- Lines the way through a freezer's back wall for a customer's 20 mm bundle of probe leads. It also keeps liquid foam out of that way while the wall is filled.
- Datum: the back panel's outer face, depths towards the chamber.
- Back panel: 0.91 mm thick, with a 32.2 mm hole.
- Liner: hole 30.8 mm, in line with the first; its chamber face is 52.9 mm deep.
- When no leads are in, a silicone plug closes the outer end. Its shank is 28.5 mm across 2 mm outside the datum and 27.8 mm at 16 mm deep, under a 36 mm cap. A soft foam bung, 27 mm across, fills the way from 20 mm deep.
- -25 °C at one end and 32 °C at the other, with little heat to pass between them.
- Wiped with detergent and 70% ethanol.
- 3,000 a year.

This tube joins the warm panel to the cold chamber, so it is plastic. ABS with about 148 mm² of wall passes 0.2 x 0.000148 / 0.053 x 57 = 0.03 W; the same tube in steel would pass about 8 W. It is injection-moulded.

The bore is 25.4 mm at the chamber end and widens to 27.6 mm outside. The taper frees the mould's pin and matches the plug, which is squeezed by 0.9 mm on diameter. A 20 mm bundle passes with 2.7 mm to spare all round. The mouth is rounded to 2.7 mm, so the leads don't bend over an edge there. At the chamber end, leads that hang down inside would bend over a square edge, so the bore's edge is rounded to 1 mm there. That leaves 0.9 mm of the 1.9 mm wall flat. The mould's cavity forms this round, so the pin still draws out.

The 42 mm flange, 2 mm thick, covers the panel's hole by 4.9 mm and stops the sleeve at its depth.

The body tapers from 30.4 to 29.2 mm, which lets it find the liner's hole and leave the mould. It ends 2 mm inside the chamber, past the liner's cut edge. By itself it doesn't keep the foam out there: in the liner's 30.8 mm hole it leaves a ring (30.8 - 29.2) / 2 = 0.8 mm wide, through which liquid foam can run into the chamber and the sleeve's end. So a bead of polyurethane seam sealant closes this ring from the chamber side, in the corner between the liner and the sleeve's last 2 mm. It cures for about a day before the wall is filled, and tape holds the flange to the panel meanwhile.

CAD program (build123d, mm):

```python
"""Port sleeve."""

from build123d import *

T = 0.91
D = 775
IN_D = 723
PORT_BORE = 25.4
PORT_D = 30.4
PORT_L, PORT_RIM, PORT_FLANGE, PORT_ROOT = D + T - IN_D + 2, 21, 2, 0.9


def turned(*points):
    """A solid of revolution about z through (radius, z)."""
    with BuildPart() as part:
        with BuildSketch(Plane.XZ):
            Polygon(*points, align=None)
        revolve(axis=Axis.Z)
    return part.part


with BuildPart() as sleeve:  # sealed to the liner before the wall is foamed
    add(turned((PORT_BORE / 2, -PORT_L), (PORT_D / 2 - 0.6, -PORT_L), (PORT_D / 2, 0), (PORT_RIM, 0), (PORT_RIM - 0.05, PORT_FLANGE),
               (PORT_BORE / 2 + 1.1, PORT_FLANGE)))
    _, root, mouth = (rims.sort_by(SortBy.RADIUS)[0] for rims in sleeve.edges().filter_by(GeomType.CIRCLE).group_by(Axis.Z))
    fillet(root, PORT_ROOT)
    fillet(mouth, 3 * PORT_ROOT)
    edge = sleeve.edges().filter_by(GeomType.CIRCLE).group_by(Axis.Z)[0].sort_by(SortBy.RADIUS)[0]
    fillet(edge, 1)  # leads hang down over it in the chamber

result = sleeve.part
```
